A hollow plastic shelf hangs behind a robot's column. This part carries its left half from a metal block on the column.

Datum: the column's rear face, the shelf's middle plane and the block's mid-height.

- The block's side face is 30 mm from the middle plane, with M6 threads 14 and 44 mm behind the column, at mid-height.
- The part enters the shelf through an opening that reaches 34 mm from the middle plane, and from 16 mm below to 15.5 mm above mid-height.
- Inside, the lower shell rests at 20.5 mm below and the upper at 39.5 mm above.
- M4 screws come from below and above, 47 mm from the middle plane, 137 and 257 mm behind the column. The shells are closed last, so no nut can be held.
- Load: 50 N down at 277 mm and 36 N at 190 mm.
- 600 a year.

The two shells lie 60 mm apart and the load hangs behind the column, so a channel on edge fits: an upright cheek for strength and two flanges for the shells. It is laser-cut from 3 mm aluminium and bent twice.

The cheek lies flat on the block, so its outside is 33 mm from the middle plane, 1 mm inside the opening. There it is only 29 mm high; behind the opening it rises to the full channel.

At the rear bolt the load makes about 17 N m. The cheek is 37 mm high there, less a 6.6 mm hole, and the stress is about 25 MPa.

The flanges are 160 mm long and reach out to 58 mm. Each has two 5.4 mm holes for M4 clinch nuts, so both shells screw on from outside. Four 28 mm windows in the cheek take out about 20 g.

CAD program (build123d, mm):

```python
"""Left shelf arm. A channel whose cheek runs forward to the shelf block.

x runs to the robot's left, y to its rear, z up. The brief's datum is at (0, -152, 711.5).
"""

from build123d import *

SIDES = (1, -1)  # the robot's left, its right


def four(x, y, about=(0, 0)):
    return [(about[0] + i * x, about[1] + k * y) for i in SIDES for k in (-1, 1)]


CLEAR = {3: 3.4, 4: 4.5, 5: 5.5, 6: 6.6}  # ISO 273 clearance holes
CLINCH = {3: (4.2, 6.3, 1.5), 4: (5.4, 7.9, 2), 5: (6.4, 8.7, 2)}  # hole, body, height
WALL = 3
INSERT_L = 8
COLUMN = (100, 60, 18)
COLUMN_Y = -182
SHELF_LOW_Z = 688
SHELF_SEAM_Z = 727
SHELF_TOP_Z = 762
SEAT_DEEP = INSERT_L
SEAT_T = 3
BLOCK = (60, 52, 30)
BLOCK_Z = 711.5
ARM_BOLT_Y = (14, 44)
ARM_T, ARM_FLANGE_X, ARM_FLANGE_Y, ARM_SCREWS = 3, 58, (-35, 125), four(47, 60, (0, 45))
ARM_WINDOWS, ARM_WINDOW_D = (-10, 27, 64, 101), 28
ARM_X, ARM_ROOT_Y, ARM_ROOT_TOP_Z = BLOCK[0] / 2 + ARM_T, COLUMN_Y + COLUMN[1] / 2, SHELF_SEAM_Z - 1
ARM_LOW_Z, ARM_TOP_Z = SHELF_LOW_Z + WALL, SHELF_TOP_Z - SEAT_DEEP - SEAT_T
FLIP = Rot(180, 0, 0)


def holes(points, d):
    """Round holes in the open sketch."""
    with Locations(*points):
        Circle(d / 2, mode=Mode.SUBTRACT)


def angle_strip(width, foot, height, t):
    """A strip with one bend: its upright's outside at y = 0, its foot toward +y."""
    with BuildPart() as strip:
        with BuildSketch(Plane.YZ) as profile:
            Polygon((0, 0), (foot, 0), (foot, t), (t, t), (t, height), (0, height), align=None)
            for corner, r in (((t, t), t), ((0, 0), 2 * t)):
                fillet(profile.vertices().sort_by_distance((*corner, 0))[0], r)
        extrude(amount=width / 2, both=True)
    return strip.part


ARM_HOLES = [([(y, (ARM_LOW_Z + ARM_TOP_Z) / 2) for y in ARM_WINDOWS], ARM_WINDOW_D), ([(ARM_ROOT_Y + y, BLOCK_Z) for y in ARM_BOLT_Y], CLEAR[6])]


def arm_cheek():
    """The flat of the cheek between its two bends, as (y, z)."""
    front, low, high = ARM_ROOT_Y + 1, ARM_LOW_Z + 2 * ARM_T, ARM_TOP_Z - 2 * ARM_T
    return [(front, low), (ARM_FLANGE_Y[1], low), (ARM_FLANGE_Y[1], high), (ARM_FLANGE_Y[0] - 30, high), (front + 10, ARM_ROOT_TOP_Z), (front, ARM_ROOT_TOP_Z)]


t, inner = ARM_T, ARM_X - ARM_T
with BuildPart() as arm:
    with BuildSketch(Plane.YZ.offset(inner)):
        Polygon(*arm_cheek(), align=None)
        for points, d in ARM_HOLES:
            holes(points, d)
    extrude(amount=t)
    length, middle = ARM_FLANGE_Y[1] - ARM_FLANGE_Y[0], sum(ARM_FLANGE_Y) / 2
    with Locations(Pos(inner, middle, ARM_LOW_Z) * Rot(0, 0, -90), Pos(inner, middle, ARM_TOP_Z) * FLIP * Rot(0, 0, -90)):
        add(angle_strip(length, ARM_FLANGE_X - inner, 3 * t, t))
    with Locations(*[(x, y, BLOCK_Z) for x, y in ARM_SCREWS[:2]]):
        Hole(CLINCH[4][0] / 2)

result = arm.part
```
